At the nose of a warehouse robot a black panel closes the opening in the painted cover and carries the controls. Heights are from the floor, lengths from the wheel axle. The cover is 3 mm thick, its sides lean in 3 degrees and its deck is 188 high. The opening starts 345 ahead and 106 up, and runs round both front corners and over the deck.

The panel carries a 22 mm stop button 125 right of the middle, 146 high, and three 19 mm buttons 10 right, 55 left and 100 left, 144 high. A 12 mm thick light strip shows at each corner, centred 159 high. An 80 mm square scanner, its axis 389 ahead, stands up through the deck and stays behind when the cover slides off forward. Indoors; 300 a year.

This is a large thin shell with 3 degrees of draft already given by the cover, which suits vacuum forming. At 300 a year a forming tool pays and an injection mould does not. I take ABS, black through, so it needs no paint. The 3 mm is the finished wall, not the sheet. Formed in pairs, back to back, each panel has about 125,000 mm² of surface over a footprint of 63,000, so the sheet thins to half on average: 3 mm would end near 1.5. I start from 6 mm, in a hollow tool, so that the outer face, which is bonded, takes its size from the tool.

It lies inside the cover with a 0.2 mm gap for adhesive, and laps 14 mm behind the opening's edge: down to 92 high and back to 331. That lap is the bond.

All openings are routed after forming. The buttons get 22.5 and 19.5 mm holes, square to the leaning face. Each light slot is 12.7 high, so the 12 mm strip rests on its lower edge and the sheet's tolerance goes above. The scanner's slot is 86 wide, 3 mm clear on each side, and open toward the robot's middle, so the cover can slide forward past it.

The part in build123d (millimetres):

```python
"""Front fascia. The origin is on the floor below the middle of the wheel axle; ahead is -y, and the robot's left is +x."""

import functools
import math
from build123d import *

LENGTH, WIDTH, NOSE_R, CORNER_R = 950, 680, 690, 140  # over the contact edges
SHELL_IN, SHELL_Z, BAND_Z, DECK_Z, SHOULDER_R, DRAFT = 12, 75, 106, 188, 14, 3
WALL, GLUE = 3, 0.2
FASCIA_Y = 345
FASCIA_LAP = 14
LAMP_X = 232
LAMP_Y = 398
LAMP_Z = 159
LAMP_A = 28
LAMP_T = 12
LAMP_SLOT, LAMP_SLOT_PATH = (32, LAMP_T + 0.7), [(-69, -11), (0, -23), (73, -13)]  # the slot ends in the arc of a disc cutter
LAMP_SILL = LAMP_Z - (LAMP_T + GLUE) / 2  # the guide is bonded to the slot's sill; the sheet's tolerance goes above it
FRONT_STOP, BUTTONS, STOP_D, BUTTON_D = (-125, 146), [(-10, 144), (55, 144), (100, 144)], 22, 19  # standard 22 and 19 mm panel holes
FRONT_HOLES = [(FRONT_STOP, STOP_D + 0.5), *[(at, BUTTON_D + 0.5) for at in BUTTONS]]
WINDOW_R = 6
SCANNER_Y = 389
SCANNER_WINDOW = 86
FLOOR_Z = 25
SIDES = (1, -1)


def polar(radius, angle, about=(0, 0)):
    return about[0] + radius * math.cos(math.radians(angle)), about[1] + radius * math.sin(math.radians(angle))


def skin_inset(z, depth=0):
    """How far the shell, or a face that deep under it, lies inside the contact edges at height z."""
    return SHELL_IN + depth + (z - SHELL_Z) * math.tan(math.radians(DRAFT))


def on_nose(x, z, inset, lean=0):
    """A place on the nose's arc, its z pointing outward."""
    angle = math.degrees(math.asin(x / (NOSE_R - inset)))
    return Pos(0, NOSE_R - LENGTH / 2, z) * Rot(0, 0, angle) * Pos(0, inset - NOSE_R, 0) * Rot(90 - lean, 0, 0)


def on_fascia(x, z):
    return on_nose(x, z, skin_inset(z, WALL + GLUE), DRAFT)


BODY = (LENGTH, WIDTH, NOSE_R, CORNER_R)
LAMP_AT = Pos(LAMP_X, -LAMP_Y, 0) * Rot(0, 0, LAMP_A)


def plan_arcs(sizes, inset):
    """Half width, y of the corners' centres, half angle of the nose, and the two radii of a plan outline."""
    length, width, nose, corner = sizes
    angle = math.degrees(math.asin((width / 2 - corner) / (nose - corner)))
    return width / 2 - inset, length / 2 - nose + polar(nose - corner, angle)[0], angle, nose - inset, corner - inset


def plan(sizes, inset=0):
    """A plan outline with straight sides, arched ends and round corners, moved in by inset."""
    x, y, angle, nose, corner = plan_arcs(sizes, inset)
    tx, ty = polar(corner, 90 - angle, (x - corner, y))
    with BuildSketch() as outline:
        with BuildLine():
            for s in SIDES:
                Line((s * x, -s * y), (s * x, s * y))
                RadiusArc((s * x, s * y), (s * tx, s * ty), -corner)
                RadiusArc((s * tx, s * ty), (-s * tx, s * ty), -nose)
                RadiusArc((-s * tx, s * ty), (-s * x, s * y), -corner)
        make_face()
    return outline.sketch


@functools.cache
def hull(depth, low=SHELL_Z):
    """The body as one solid, that deep under the paint, from the height low up to the deck."""
    with BuildPart() as body:
        extrude(Pos(0, 0, low) * plan(BODY, skin_inset(low, depth)), amount=DECK_Z - depth - low, taper=DRAFT)
        fillet(body.edges().group_by(Axis.Z)[-1], SHOULDER_R - depth)
    return body.part


def scanner_slot(scanner_y):
    """A scanner's window in the deck. It is open toward the middle, so that the cover slides off lengthwise"""
    with BuildSketch(Plane.XY.offset(DECK_Z)) as slot:
        RectangleRounded(SCANNER_WINDOW, scanner_y + SCANNER_WINDOW / 2, WINDOW_R, align=(Align.CENTER, Align.MAX))
    return slot.sketch


def lamp_slot_path(side):
    points = [(LAMP_AT * Pos(at)).position for at in LAMP_SLOT_PATH]
    return Edge.make_three_point_arc(*[(side * p.X, p.Y) for p in points])


scanner_y = SCANNER_Y
round_holes = FRONT_HOLES
windows = []

with BuildPart() as cap:
    add(hull(WALL + GLUE, BAND_Z - FASCIA_LAP))
    add(hull(2 * WALL + GLUE, FLOOR_Z), mode=Mode.SUBTRACT)
    split(bisect_by=Plane.XZ.offset(FASCIA_Y - FASCIA_LAP), keep=Keep.TOP)
    extrude(scanner_slot(scanner_y), amount=-SHOULDER_R, mode=Mode.SUBTRACT)
    for s in SIDES:
        with BuildSketch(Plane.XY.offset(LAMP_SILL)):
            SlotArc(lamp_slot_path(s), LAMP_SLOT[0])
        extrude(amount=LAMP_SLOT[1], mode=Mode.SUBTRACT)
    for (x, z), d in round_holes:
        with Locations(on_fascia(x, z)):
            Cylinder(d / 2, 4 * WALL, mode=Mode.SUBTRACT)
    for at, size in windows:
        with BuildSketch(Plane.XZ.offset(LENGTH / 2)):
            with Locations(at):
                RectangleRounded(*size, WINDOW_R)
        extrude(amount=-CORNER_R / 2, mode=Mode.SUBTRACT)

result = cap.part
```
